A gantry's arm slides up and down on this upright plate. Datum: the drive pinion's axis; z up, x across.

- In front: the arm's two rails, at x = ±85, run in four guide blocks (48 wide, 84 long, M6 on 35 x 35). Keep them far apart in z.
- Ends at z = -350 and +140, each with a buffer on an M8 stud.
- Behind: the pinion, 68 across, enters 6 mm out of mesh; its drive takes four M8 on a 108 square.
- Two 20 mm cheeks brace the back at x = ±120, z = -102 to +120.
- Spigots: 44 at (x -12.7, z -160), two M5 58 apart in x; 36 at (10, -230), two M5 60 apart in z.
- M12 x 1 switches: x = 40, z = -330, -300, +120.
- Guard: M6 at x = 60, z = -133 and -13.
- Loads: 1.3 kN weight, 7.1 kN drive peak.
- 120 yearly.

Guide blocks sit on one face and the drive on the other, so both faces must be flat and parallel. I mill the plate from 25 mm 6061-T6, which is light on a moving carriage. It is 490 x 270 mm and 20 mm thick.

The blocks sit at z = -295 and +95, almost as far apart as the ends allow. That is 390 mm, and the further apart they are, the less the arm tilts. Between each pair a land stands 3 mm proud. It is 122 mm wide, so blocks pushed against it are 170 mm apart, like the rails. The blocks' M6 screws are counterbored from behind.

A 90 mm hole passes the pinion with its 6 mm offset. Each cheek gets three M8 clearance holes and an 8 mm dowel hole. At x = 120 the screw heads clear the blocks by 4.5 mm.

The back is faced and drilled first. The front, its lands, bores and outline follow; threads and dowel holes are made in a jig.

The part in build123d (millimetres):

```python
"""Lift plate."""

import math
from build123d import *

TUBE = 200
PORTAL_TOP = 1880
SADDLE_T = 20
FOOT_T = 12
BEAM_BOTTOM = PORTAL_TOP + SADDLE_T + FOOT_T
BEAM_TOP = BEAM_BOTTOM + TUBE
PAD_T = 10
BLOCK_W = 48
BLOCK_H = 36
BLOCK_PITCH = 35
SINK_M6 = 6.5
TEETH = 30
FELT_TEETH = 18
LEAD = 200
TOOTH_PITCH = LEAD / TEETH
PINION_R, FELT_R = LEAD / math.tau, FELT_TEETH * TOOTH_PITCH / math.tau
SLOT_PITCH = 108
PINION_HOLE = 90
SEAT_Z = BEAM_TOP + PAD_T
DECK_T = 20
DECK_UNDER = SEAT_Z + BLOCK_H
DECK_Z = DECK_UNDER + DECK_T
LAND_H = 3
FELT_Z = 2120
HOLDER_SPIGOT = 44
HOLDER_PITCH = 58
FENCE_X = 44
FENCE_Z = 2207
FENCE_PITCH = 120
FENCE_SCREW_OFF = 16
LIFT_RAIL_X = 85
LIFT_PLATE_W = 270
LIFT_PLATE_Z = (1930, 2420)
LIFT_AXIS_Z = 2280
LIFT_BLOCK_Z, LIFT_LAND_IN = (1985, 2375), 30  # each land reaches that far inward of its blocks' middle
CHEEK_X = 120
CHEEK_BACK_SCREWS = (35, 140, 195)
CHEEK_BACK_DOWEL = 67
LIFT_SWITCH_X = 40
LIFT_SWITCH_Z = (1950, 1980, 2400)
LOCK_X = 10
LOCK_Z = 2050
LOCK_SPIGOT = 36
LOCK_PITCH = 60
PITCH = {4: 0.7, 5: 0.8, 6: 1, 8: 1.25, 10: 1.5, 12: 1.75, 16: 2}
TAP_DRILL = {4: 3.3, 5: 4.2, 6: 5, 8: 6.8, 10: 8.5, 12: 10.2, 16: 14}
CLEAR = {4: 4.5, 5: 5.5, 6: 6.6, 8: 9, 10: 11, 12: 13.5, 16: 17.5}
COUNTERBORE = {4: 8, 5: 10, 6: 11, 8: 15, 10: 18, 12: 20}
M8_DEPTH = 18
X = Vector(1, 0, 0)
Z = Vector(0, 0, 1)


def four(dx, dy, at=(0, 0)):
    """The corners of a dx by dy pattern."""
    return [(at[0] + i * dx / 2, at[1] + j * dy / 2) for i in (-1, 1) for j in (-1, 1)]


def level(z):
    return Plane.XY.offset(z)


def slab(xs, ys, zs, mode=Mode.ADD):
    with Locations((min(xs), min(ys), min(zs))):
        Box(abs(xs[1] - xs[0]), abs(ys[1] - ys[0]), abs(zs[1] - zs[0]), align=Align.MIN, mode=mode)


def centred(size):
    return -size / 2, size / 2


def rod(d, z0, z1, spots=((0, 0),), plane=Plane.XY, mode=Mode.ADD):
    with Locations(*(plane.location * Pos(x, y, min(z0, z1)) for x, y in spots)):
        Cylinder(d / 2, abs(z1 - z0), align=(Align.CENTER, Align.CENTER, Align.MIN), mode=mode)


def holes(plane, spots, d, depth):
    rod(d, -depth, 0, spots, plane, Mode.SUBTRACT)


def blind_tapped(plane, spots, d, depth):
    holes(plane, spots, d, depth)
    holes(plane, spots, TAP_DRILL[d], depth + 3 * PITCH[d])


def counterbored(plane, spots, d, sink, depth):
    holes(plane, spots, CLEAR[d], depth)
    holes(plane, spots, COUNTERBORE[d], sink)


def rounded(length, width, corner, at=(0, 0)):
    with BuildSketch() as outline:
        with Locations(at):
            RectangleRounded(length, width, corner)
    return outline.sketch


def side(normal, offset):
    """The face of a piece that looks along +-X or +-Y, with its second axis along Z."""
    return Plane(normal * offset, Z.cross(normal), normal)


def block_screws(blocks):
    return [spot for at in blocks for spot in four(BLOCK_PITCH, BLOCK_PITCH, at)]


def on_lift_plate(x, z):
    """The lift plate's own coordinates: along the lift from the pinion, then across."""
    return z - LIFT_AXIS_Z, x


LIFT_BLOCKS = [on_lift_plate(x, z) for x in (-LIFT_RAIL_X, LIFT_RAIL_X) for z in LIFT_BLOCK_Z]
LIFT_CHEEK_SCREWS = [on_lift_plate(x, DECK_Z + v) for x in (-CHEEK_X, CHEEK_X) for v in CHEEK_BACK_SCREWS]
LIFT_DOWELS = [on_lift_plate(x, DECK_Z + CHEEK_BACK_DOWEL) for x in (-CHEEK_X, CHEEK_X)]
LIFT_SWITCHES = [on_lift_plate(LIFT_SWITCH_X, z) for z in LIFT_SWITCH_Z]
LIFT_FELT, LOCK_AT = on_lift_plate(FELT_R - PINION_R, FELT_Z), on_lift_plate(LOCK_X, LOCK_Z)
LOCK_SCREWS, HOLDER_SCREWS = [(u, 0) for u in centred(LOCK_PITCH)], [(0, v) for v in centred(HOLDER_PITCH)]
FENCE_SCREWS = [on_lift_plate(FENCE_X + FENCE_SCREW_OFF, FENCE_Z + u) for u in centred(FENCE_PITCH)]
LIFT_BORES = {LOCK_SPIGOT: LOCK_AT, HOLDER_SPIGOT: LIFT_FELT}
LIFT_THREADS = {5: [(x + u, y + v) for (x, y), spots in ((LOCK_AT, LOCK_SCREWS), (LIFT_FELT, HOLDER_SCREWS)) for u, v in spots],
                6: FENCE_SCREWS, 8: four(SLOT_PITCH, SLOT_PITCH)}
LIFT_PLATE_ENDS = [side(X * way, abs(z - LIFT_AXIS_Z)) for way, z in zip((-1, 1), LIFT_PLATE_Z)]
LIFT_LAND_W = 2 * LIFT_RAIL_X - BLOCK_W  # a land stands between each pair of blocks, and sets their distance
LIFT_LANDS = [(end - LIFT_AXIS_Z, z + way * LIFT_LAND_IN - LIFT_AXIS_Z) for end, z, way in zip(LIFT_PLATE_Z, LIFT_BLOCK_Z, (1, -1))]


def lift_plate_outline():
    low, high = (z - LIFT_AXIS_Z for z in LIFT_PLATE_Z)
    return rounded(high - low, LIFT_PLATE_W, 5, ((low + high) / 2, 0))


with BuildPart() as p:
    extrude(lift_plate_outline(), DECK_T)
    for land in LIFT_LANDS:
        slab(land, centred(LIFT_LAND_W), (-LAND_H, 0))
    top = level(DECK_T)
    counterbored(top, block_screws(LIFT_BLOCKS), 6, SINK_M6, DECK_T)
    holes(top, [(0, 0)], PINION_HOLE, DECK_T)
    for d, spot in LIFT_BORES.items():
        holes(top, [spot], d, DECK_T)
    holes(top, LIFT_CHEEK_SCREWS, CLEAR[8], DECK_T)
    holes(top, LIFT_DOWELS, 8, DECK_T)
    holes(top, LIFT_SWITCHES, 12, DECK_T + LAND_H)  # M12 x 1
    for d, spots in LIFT_THREADS.items():
        holes(top, spots, d, DECK_T)
    for end in LIFT_PLATE_ENDS:
        blind_tapped(end, [(0, DECK_T / 2)], 8, M8_DEPTH)

result = p.part
```
